One block joins a robot's wheel, motor and axle beam; 240 are needed a year. Zero is the motor plate's face, outwards is positive. The motor plate centres on a 45.95 mm spigot 2 mm high, with four M4 screws 40 mm square. A 25 mm coupling turns from 3.5 to 33.5 mm, and a key must reach its set screws from the beam's side. Two 15 × 32 × 9 mm bearings sit at 38 to 47 and 70 to 79 mm, with a 23 mm spacer between their outer rings. The beam's face lies 31 mm from the axis, under it at the front wheels and over it at the rear, between flanges 66 mm apart; it offers M6 holes at 27 and 55 mm and 4 mm dowel holes at 41 mm, all 17 mm to each side. The turning wheel hub surrounds the axis from 70 mm on, with 42 mm of room inside, and the shaft's collar begins at 84 mm. The wheel presses with 270 N, anywhere from 88 to 136 mm, and pushes sideways with 79 N at its tyre, 76 mm from the axis.

Motor, bearings and beam must all be true to one axis, so one piece holds them, sawn from 6061 bar and milled from three sides. Both bearings share a single 32 mm bore, which cannot be out of line with itself; they are held between a shoulder and a circlip groove.

The body is 50 mm wide and 64 mm long. A round nose of 40 mm diameter goes on to 83 mm, inside the wheel hub with 1 mm all round. It puts the outer bearing deep in the wheel and shortens the mean overhang to 37.5 mm. At the circlip groove the nose still has 3 mm of wall.

A 46 mm register centres the motor plate. In the foot, four M6 threads take the wheel's tilt: at the rear, 28 N m about the outer edge puts about 360 N on each inner screw, the most that any of them takes. Two dowels set the wheel's direction. A 30 × 14 mm slot through the foot lets a key reach both set screws.

CAD program (FreeCAD, mm):

```python
"""Bearing block. z runs outward along the axis, and the motor plate's face, the brief's zero, lies at z = 133; +x points to the beam."""

import FreeCAD as App
import Part
from FreeCAD import Vector

REGISTER_D = 46
REGISTER_DEEP = 2.5
BLOCK_X, NOSE_X, NOSE_D = (133, 197), 216, 40
BLOCK_W, BLOCK_R, BLOCK_FOOT, BLOCK_BORE, BLOCK_SCREWS = 50, 2, 31, 28, 40
FOOT_X, FOOT_Y = (160, 188), 17
DOWEL_D = 4
DOWEL_IN = 8
KEYHOLE_X, KEYHOLE_W = (136.5, 166.5), 14  # a key reaches the coupling's set screws here, through the beam
WHEEL_BEARING, BEARING_X = (15, 20.4, 32, 9), (171, 203)  # 6002
BORE_CLIP = (33.7, 1.3)
PITCH = {2.5: 0.45, 3: 0.5, 4: 0.7, 6: 1}
LEAD = 0.5
FLIP = App.Rotation(Vector(1, 0, 0), 180)
TO_BEAM = App.Rotation(Vector(0, 1, 0), 90)


def grid(size, at=(0, 0)):
    """The corners of a rectangle."""
    return [(at[0] + i * size[0] / 2, at[1] + j * size[1] / 2) for j in (-1, 1) for i in (-1, 1)]


def turned(*profile):
    """The solid of an outline of (diameter, z) about the z axis."""
    points = [Vector(d / 2, 0, z) for d, z in profile]
    face = Part.Face(Part.makePolygon(points + points[:1]))
    return face.revolve(Vector(0, 0, 0), Vector(0, 0, 1), 360)


def tapped(d, depth):
    """A blind tapped hole down from z = 0, drilled three pitches deeper."""
    core, floor = d - PITCH[d], -depth - 3 * PITCH[d]
    return turned((0, 0), (d, 0), (d, -depth), (core, -depth), (core, floor), (0, floor - 0.3 * core))


def reamed(d, depth):
    """A blind dowel hole down from z = 0, drilled a little deeper."""
    core, floor = d - 0.2, -depth - 1.5
    return turned((0, 0), (d, 0), (d, -depth), (core, -depth), (core, floor), (0, floor - 0.3 * core))


def placed(shape, position, rotation):
    """A copy of a shape, turned and then moved."""
    return shape.transformed(App.Placement(position, rotation).toMatrix())


FOOT_SCREWS = [(x, side * FOOT_Y) for x in FOOT_X for side in (-1, 1)]
FOOT_DOWELS = [(sum(FOOT_X) / 2, side * FOOT_Y) for side in (-1, 1)]
FOOT_THREAD, PLATE_THREAD = 15, 10
CLIP_X = BEARING_X[1] + WHEEL_BEARING[3]

d = WHEEL_BEARING[2]
block = Part.makeBox(BLOCK_FOOT + BLOCK_W / 2, BLOCK_W, BLOCK_X[1] - BLOCK_X[0],
                     Vector(-BLOCK_W / 2, -BLOCK_W / 2, BLOCK_X[0]))
corners = [e for e in block.Edges
           if abs(e.CenterOfMass.x + BLOCK_W / 2) < 1e-4 and e.BoundBox.ZLength > 1]
block = block.makeFillet(BLOCK_R, corners)
nose = Part.makeCylinder(NOSE_D / 2, NOSE_X - BLOCK_X[1], Vector(0, 0, BLOCK_X[1]))  # it reaches into the hub
block = block.fuse(nose).removeSplitter()

bore = turned((0, BLOCK_X[0]), (REGISTER_D + 2 * LEAD, BLOCK_X[0]), (REGISTER_D, BLOCK_X[0] + LEAD), (REGISTER_D, BLOCK_X[0] + REGISTER_DEEP), (BLOCK_BORE, BLOCK_X[0] + REGISTER_DEEP),
              (BLOCK_BORE, BEARING_X[0]), (d, BEARING_X[0]), (d, CLIP_X), (BORE_CLIP[0], CLIP_X), (BORE_CLIP[0], CLIP_X + BORE_CLIP[1]), (d, CLIP_X + BORE_CLIP[1]),
              (d, NOSE_X - LEAD), (d + 2 * LEAD, NOSE_X), (0, NOSE_X))
block = block.cut(bore)

for x, y in grid((BLOCK_SCREWS, BLOCK_SCREWS)):
    block = block.cut(placed(tapped(4, PLATE_THREAD), Vector(x, y, BLOCK_X[0]), FLIP))
for z, y in FOOT_SCREWS:
    block = block.cut(placed(tapped(6, FOOT_THREAD), Vector(BLOCK_FOOT, y, z), TO_BEAM))
for z, y in FOOT_DOWELS:
    block = block.cut(placed(reamed(DOWEL_D, DOWEL_IN + 1), Vector(BLOCK_FOOT, y, z), TO_BEAM))

r = KEYHOLE_W / 2
low, high = KEYHOLE_X[0] + r, KEYHOLE_X[1] - r
keyhole = Part.Wire([
    Part.LineSegment(Vector(0, r, low), Vector(0, r, high)).toShape(),
    Part.Arc(Vector(0, r, high), Vector(0, 0, KEYHOLE_X[1]), Vector(0, -r, high)).toShape(),
    Part.LineSegment(Vector(0, -r, high), Vector(0, -r, low)).toShape(),
    Part.Arc(Vector(0, -r, low), Vector(0, 0, KEYHOLE_X[0]), Vector(0, r, low)).toShape(),
])
block = block.cut(Part.Face(keyhole).extrude(Vector(BLOCK_FOOT, 0, 0)))

result = block.removeSplitter()
Part.show(result)
```
